- Forms the left brow of a toy spider's head, above the cheek.
- Datum: the head's middle plane and the rear of two long pins that cross it. The second pin is 8 mm further forward, at the same height.
- The pins are 4.8 mm across and come out of a central block whose face is 3.9 mm off the middle. They end 11.9 mm off it, with snap lips that catch a shoulder at 11.0 mm.
- The cheek blocks below end 28 mm off the middle, which the brow should not pass. Their tops are 4.2 mm below the pins' axis.
- Other pieces of the set should be able to pin on, at 8 mm pitch.
- Load: small fingers pressing the brow; no sharp edges.
- 30,000 a year.

Two pins fix the panel, so its root is a row of round holes beside the central block. I make it four holes at 8 mm pitch: the middle two take the pins, and one at each end stays free for the builder.

From this row a wing sweeps outward and back, from about 21 mm off the middle in front to 27.4 at the rear, inside the cheek's 28. It droops from 3.8 mm above the pins' axis to 1.1 at its rear corner, and is a 1.2 mm shell. Under its rear runs a tube with a cross socket that opens backward. The tube reaches 4.0 mm below the axis and just clears the cheeks.

By the shell alone, the wing's rear and the tube would hang on the rest by a strip about 10 mm wide. A finger's 10 N at the tube's rear end, 18 mm behind this strip, would bend it with 180 N mm: 180 / (10 × 1.2² / 6) = 75 MPa, where ABS yields at about 40. So two webs bridge the 1 mm gap between the hole row and the tube, as high as the row is there: one 2 mm thick, midway between the rear hole and the next, and one 1 mm thick at the row's rear end. Both clear the pins' lips. The rear web carries about 22 N on 3.5 mm², or 6 MPa.

With square edges, and with the wing's rear corner a point of about 77°, the panel would miss the need for no sharp edges. So the wing's two outer corners are rounded by 2 mm, and its rim by 0.4 mm above and below. The outer edges of the hole row, the webs and the tube, and the wing's short edge between row and tube, are square in the model; the mould is cut with a radius of 0.25 mm there, as more would thin the 0.7 mm rim round a hole's recess.

ABS, injection moulded. The holes lie across the mould's draw, so slides form them and the socket. The parting line runs through the middle of the hole row and of the wing.

The part in CadQuery (millimetres):

```python
"""Left head panel. A row of four round holes along y, a swept wing, and under its rear a tube with a cross socket.

x points forward from 40 mm behind the rear pin, y to the left from the head's middle plane, and z up from the pins' axis.
"""

import math
import cadquery as cq

PITCH = 8
THICK = 7.8  # along a hole
WIDE = 7.6  # height of the hole row; 7.4 would leave too thin a rim
DRAFT = 0.6
HOLE = 4.9
RECESS, RECESS_DEEP, RECESS_LEAD, SHOULDER = 6.2, 0.9, 20, 0.2  # takes a pin's collar or lip; its wall and its chamfered shoulder lead the pin in
CROSS, CROSS_ARM = 4.74, 1.9  # a cross hole grips the axle's tips
STUD = 4.8
WALL = 1.2
HALF, RADIUS = THICK / 2, WIDE / 2
SEAT = HALF - RECESS_DEEP  # from the middle of a hole to the shoulder that a lip catches
HEAD_HOLES = range(4, 8)
HEAD_PLAN = [(53, 10), (53.4, 20.5), (20.1, 27.9), (20.1, 16), (38, 16), (38, 10)]  # a head panel's wing
HEAD_DROOP = [(16, RADIUS), (22, 3.084), (28, 0.8)]  # across the wing, above its holes; it leaves the level without a crease, so that the rim can be rounded
HEAD_TUBE = (20.1, 38, 16)  # its ends, and its distance from the middle
CORNER, RIM = 2, 0.4  # radii of the wing's outer corners and of its rim; the mould gives the other outer edges 0.25


def drafted(depth):
    return depth * math.tan(math.radians(DRAFT))


def pin_hole(both_ends=True):
    """Round hole along z. With both_ends it has two recesses and two core pins; else one of each, at +z."""
    mouth = RECESS / 2 - (RECESS_DEEP - SHOULDER) * math.tan(math.radians(RECESS_LEAD))
    upper = [(HOLE / 2 + drafted(SEAT), SEAT), (mouth, SEAT + SHOULDER), (RECESS / 2, HALF), (RECESS / 2, HALF + 0.1), (0, HALF + 0.1)]
    lower = [*[(r, -z) for r, z in reversed(upper)], (HOLE / 2, 0)] if both_ends else [(0, -HALF - 0.1), (HOLE / 2 - drafted(HALF + 0.1), -HALF - 0.1)]
    return cq.Workplane("XZ").polyline(lower + upper).close().revolve(360, (0, 0), (0, 1))


def cross(tips, arm):
    return cq.Sketch().rect(2 * tips, arm).rect(arm, 2 * tips).circle(tips / 2, mode="i").clean()


def cross_socket(deep):
    """Blind cross hole that opens toward +z from z = 0."""
    tips, arm = CROSS - 0.02, CROSS_ARM - drafted(deep) / 2
    opening = cross(tips + 2 * drafted(deep), arm + 2 * drafted(deep))
    return cq.Workplane().placeSketch(cross(tips, arm), opening.moved(cq.Location(cq.Vector(0, 0, deep)))).loft()


def droop(sink):
    """All that lies under the left head panel's wing, or under a surface so far below it."""
    top, middle, edge = [(y, z - sink) for y, z in HEAD_DROOP]
    return (
        cq.Workplane("YZ")
        .moveTo(*top)
        .threePointArc(middle, edge)
        .lineTo(edge[0], -40)
        .lineTo(0, -40)
        .lineTo(0, top[1])
        .close()
        .extrude(12 * PITCH)
    )


def tube_section(x, inset):
    """Outline of the tube at x: a circle with one corner filled."""
    radius, seat = RADIUS + 0.2 - inset, SEAT - inset
    return (
        cq.Workplane("YZ", origin=(x, HEAD_TUBE[2], 0))
        .moveTo(math.sqrt(radius**2 - seat**2), seat)
        .threePointArc((-radius, 0), (radius, 0))
        .lineTo(radius, seat)
        .close()
        .val()
    )


rear, front = HEAD_HOLES[0] * PITCH, HEAD_HOLES[-1] * PITCH
start, end, off = HEAD_TUBE

wing = (
    cq.Workplane(origin=(0, 0, -PITCH))
    .polyline(HEAD_PLAN)
    .close()
    .extrude(2 * PITCH)
    .edges("|Z")
    .edges(">>Y or >>Y[-2]")
    .fillet(CORNER)
    .intersect(droop(0))
    .cut(droop(WALL))
)
wing = wing.faces(">Y").edges("not |Z").fillet(RIM)  # from the rear corner it runs on along the whole rim

pocket = (
    cq.Workplane(origin=((start + PITCH + end) / 2, off, -PITCH))
    .rect(end - start - PITCH - 2 * WALL, STUD)
    .extrude(PITCH + RADIUS - 1.8, taper=DRAFT)
)
socket = cross_socket(PITCH + 0.1).rotate((0, 0, 0), (0, 1, 0), -90).translate((start + PITCH, off, 0))
tube = (
    cq.Workplane(obj=cq.Solid.makeLoft([tube_section(start, 0), tube_section(end, drafted(end - start))]))
    .cut(pocket)
    .cut(socket)
)

# webs that tie the tube to the row; the row's round end leaves 1 mm of the rear one
web_rear, web_front, web_top = rear - RADIUS, rear + PITCH / 2, 1.5 * PITCH + 1.4
outline = (
    cq.Workplane()
    .polyline([
        (0, PITCH - HALF), (2 * front, PITCH - HALF), (2 * front, PITCH + HALF), (front - HALF, PITCH + HALF), (front - HALF, PITCH + SEAT),
        (web_front + 1, PITCH + SEAT), (web_front + 1, web_top), (web_front - 1, web_top), (web_front - 1, PITCH + SEAT),
        (web_rear + 1, PITCH + SEAT), (web_rear + 1, web_top), (web_rear - 1, web_top), (web_rear - 1, PITCH + SEAT),
        (0, PITCH + SEAT),
    ])
    .close()
)
middle = outline.val()
bottom = middle.offset2D(-drafted(HALF), "intersection")[0].translate(cq.Vector(0, 0, -HALF))
row_ends = cq.Workplane("XZ", origin=((rear + front) / 2, 0, 0)).slot2D(front - rear + WIDE, WIDE).extrude(-2 * PITCH)
piece = (
    outline.extrude(HALF, taper=DRAFT)
    .union(cq.Workplane(obj=cq.Solid.makeLoft([middle, bottom])))
    .intersect(row_ends)
    .union(wing)
    .union(tube)
)
for x in HEAD_HOLES:
    piece = piece.cut(pin_hole(x == HEAD_HOLES[-1]).rotate((0, 0, 0), (1, 0, 0), 90).translate((x * PITCH, PITCH, 0)))

result = piece
```
